This piece is body and arms of a six-rotor racer, and also brings the current to its motors. Datum: top face, midway between the middle motors, nose to −y; sizes in mm, mirrored about x = 0.

- Motor mounts at (79, −93.5), (102.5, 0), (63.5, 89): 2 mm screws on a 15.6 square; the rear two carry 3.8 collars, 1.6 long.
- Pin sockets, 2 x 6 at 2.54, 0.64 pins: (19.6, −8.9) lengthways, (0, 37.7) crossways.
- Motor sockets, 3 poles at 2 mm, surface-mounted underneath with their mouths outward: (55.8, −79.3), (79.8, −8.6), (46, 64).
- Camera tray: 2 mm screws at (19.3, −83.4) and (0, −25.5), that one flush underneath; 11.8 cups hang 2.5 deep at (27, −70.5) and (17.5, −37.5). The camera, 32 wide, hangs through behind y = −77.5; its 15 mm barrel, ahead, dips 0.5.
- Canopy magnets, 4 across: (38.5, −49.8), (29.4, −12.7), (18.2, 45.2).
- Battery strap, 20 x 1, passes twice at (24.8, 7).

Loads: 50 N upward at any motor; 6 A a phase. Outdoors. 3,000 a year.

The part must hold six motors and also feed them, so I make it a circuit board: FR4 with heavy copper, etched and then routed. 

The middle arm is the longest. Its root is 14.5 mm wide and lies 62 mm from the motor. At 3 mm thick, 50 N gives 50 x 62 / (14.5 x 9 / 6) = 143 MPa, against more than 340 MPa for FR4. At 2 mm it would be about 320 MPa. The front arms are worse off. They hang on strips 8.7 mm wide, and further back the 17.5 x 4.5 mm slots leave only 7.7 + 3.7 mm of board, 63 mm behind the motor. That gives 50 x 63 / (11.4 x 9 / 6) = 184 MPa, and at 2 mm about 414 MPa, which would break. These strips also twist, so those need a test.

At each arm's tip the front screw holes are 2.4 mm and the rear ones 3.9 mm for the collars.

A 15.4 mm gap through the nose clears the lens barrel, and the large window behind it makes room for the cups and the camera. The strap slots are 23.6 x 2.6 mm, enough for two layers of webbing. The screw hole over the battery is countersunk to 4.2 mm from below. Further windows save mass.

The model, in CadQuery:

```python
"""Frame board. z = 0 is its underside; the top face, the brief's datum, lies at z = 3."""

from math import asin, atan2, cos, dist, hypot, radians, sin
import cadquery as cq

SIDES = (1, -1)
FRAME_T = 3
FRONT, MIDDLE, REAR = (79, -93.5), (102.5, 0), (63.5, 89)
ARMS = (FRONT, MIDDLE, REAR)
LOBE, LOBE_R, NOTCH, NOTCH_R = 7.8, 3.4, 9.9, 2.5
TIP_HOLE, SPARE_HOLE, SCREW_HOLE = 8, 3.2, 2.4
SINK_D = 4.2
SPARE_HOLES = [(FRONT[0] - LOBE, FRONT[1]), (MIDDLE[0] - LOBE, MIDDLE[1]), (REAR[0], REAR[1] - LOBE)]
NOSE_GAP = 15.4
CANOPY_MAGNETS, CANOPY_MAGNET_D = [(38.5, -49.8), (29.4, -12.7), (18.2, 45.2)], 4
CENTRE_HOLE_Y, CENTRE_HOLE = -12.7, 5
TIE_SLOT, TIE_SLOT_SIZE = (37.3, -36.8), (17.5, 4.5)
STRAP_SLOT, STRAP_SLOT_SIZE = (24.8, 7), (23.6, 2.6)
EYELET, EYELET_D = (24.5, 21.8), 1.6
COLLAR_HOLE = 3.9
PITCH = 2.54
PIN_HOLE = 1
STACK_ROWS = 6
STACK_PLACES = [(19.6, -8.9, 0), (-19.6, -8.9, 0), (0, 37.7, 90)]
DAMPERS = [(27, -70.5), (17.5, -37.5)]
TRAY_SCREWS = [(19.3, -83.4), (-19.3, -83.4), (0, -25.5)]


def rim(arcs):
    """The outline of arcs (x, y, r) that are joined by their tangents, counter-clockwise; a negative r is a hollow."""
    spans = []
    for (x0, y0, r0), (x1, y1, r1) in zip(arcs, arcs[1:] + arcs[:1]):
        way = atan2(y1 - y0, x1 - x0) - asin((r1 - r0) / hypot(x1 - x0, y1 - y0))
        out_x, out_y = sin(way), -cos(way)
        spans.append(((x0 + out_x * r0, y0 + out_y * r0), (x1 + out_x * r1, y1 + out_y * r1)))
    outline = cq.Workplane("XY").moveTo(*spans[0][0])
    for (_, b), (c, _) in zip(spans, spans[1:] + spans[:1]):
        outline = outline.lineTo(*b)
        if dist(b, c) > 1e-6:
            outline = outline.tangentArcPoint(c, relative=False)
    return outline.close()


def flipped(arcs):
    return [(-x, y, r) for x, y, r in reversed(arcs) if x]


def symmetric(half):
    return rim(half + flipped(half))


def pairs(points):
    return [(side * x, y) for x, y in points for side in SIDES]


def lobes(centre, first, count, radius=LOBE_R, notch=NOTCH):
    """Lobes and notches of an arm tip in turn, counter-clockwise from the lobe at angle first."""
    arcs = []
    for k in range(count):
        angle, (far, r) = radians(first + 45 * k), ((notch, -NOTCH_R) if k % 2 else (hypot(LOBE, LOBE), radius))
        arcs.append((centre[0] + far * cos(angle), centre[1] + far * sin(angle), r))
    return arcs


def on_arms(places):
    """The places around the centre of every arm tip."""
    return [(x + dx, y + dy) for x, y in pairs(ARMS) for dx, dy in places]


FRONT_LOBES, REAR_LOBES = pairs([(LOBE, -LOBE)]), pairs([(LOBE, LOBE)])
FRAME_RIM = [(0, -31, 59.6), (38.7, -80.5, -3), (65, -92.3, -2), *lobes(FRONT, 225, 7), (59.8, -55, -18), (45.9, -61.5, -3), (45.8, -28.7, -2.5),
             *lobes(MIDDLE, 225, 1), (104, -10.8, -NOTCH_R), *lobes(MIDDLE, 315, 5), (88.5, 1.5, -2.3), (37.5, -9.8, -3.3), (83, 12, -53.7),
             (62.5, 75, -2), *lobes(REAR, 315, 6), (24.6, 48.3, -1.8), (0, 40, 20.8)]
NOSE_WINDOW = [(0, -5, 76.7), (*DAMPERS[0], 7.3), (31.3, -63.5, 3), (29.3, -50.5, -2), (25.8, -25, 1.5), (20.5, -25, 1.5), (4, -31, -4)]
TAIL_WINDOW = [(8, 41, -1.2), (10.4, 41.2, 1), (13.7, 41.2, 1), (15.7, 46.3, -2), (13.6, 49.8, 1.5), (0, 40, 18.2)]
SIDE_WINDOWS = [[(4.3, -28.5, 1.2), (12, -22.5, 1.2), (4.3, -17.5, 1.2)],
                [(3.5, -7, 1.5), (13.2, -0.9, -1.5), (18.5, 2.5, 1.5), (18.5, 15.5, 1.5), (3.5, 29, 1.5)],
                [(11.3, 31.1, 1.2), (19.2, 23.3, 1.7), (23.3, 27.5, 1.5), (21, 31, 1.3)],
                [(29.8, 32.7, 1.5), (31.5, 36.2, 1.6), (28.9, 35.3, 1.3)]]


def routed_frame():
    """The frame's routed outline, with its windows and slots."""
    frame = symmetric(FRAME_RIM).extrude(FRAME_T)
    windows = [symmetric(NOSE_WINDOW), symmetric(TAIL_WINDOW), *(rim(side) for arcs in SIDE_WINDOWS for side in (arcs, flipped(arcs)))]
    for window in windows:
        frame = frame.cut(window.extrude(FRAME_T))
    frame = frame.faces(">Z").workplane().moveTo(0, FRONT[1]).rect(NOSE_GAP, 30).cutBlind(-FRAME_T)
    for at, size in ((TIE_SLOT, TIE_SLOT_SIZE), (STRAP_SLOT, STRAP_SLOT_SIZE)):
        frame = frame.pushPoints(pairs([at])).slot2D(*size, angle=90).cutBlind(-FRAME_T)
    return frame.pushPoints(pairs(ARMS)).hole(TIP_HOLE)


part = routed_frame()
for places, d in ((on_arms(FRONT_LOBES), SCREW_HOLE), (on_arms(REAR_LOBES), COLLAR_HOLE),
                  (TRAY_SCREWS[:2], SCREW_HOLE), (pairs(SPARE_HOLES), SPARE_HOLE), (pairs(CANOPY_MAGNETS), CANOPY_MAGNET_D + 0.1),
                  (pairs([EYELET]), EYELET_D), ([(0, CENTRE_HOLE_Y)], CENTRE_HOLE)):
    part = part.pushPoints(places).hole(d)

for x, y, turn in STACK_PLACES:
    pins = (
        cq.Workplane("XY", origin=(x, y, 0))
        .transformed(rotate=(0, 0, turn))
        .rarray(PITCH, PITCH, 2, STACK_ROWS)
        .circle(PIN_HOLE / 2)
        .extrude(FRAME_T)
    )
    part = part.cut(pins)

# the rear tray screw is sunk into the underside
part = part.faces("<Z").workplane(origin=(*TRAY_SCREWS[2], 0)).cskHole(SCREW_HOLE, SINK_D, 90)

result = part
```
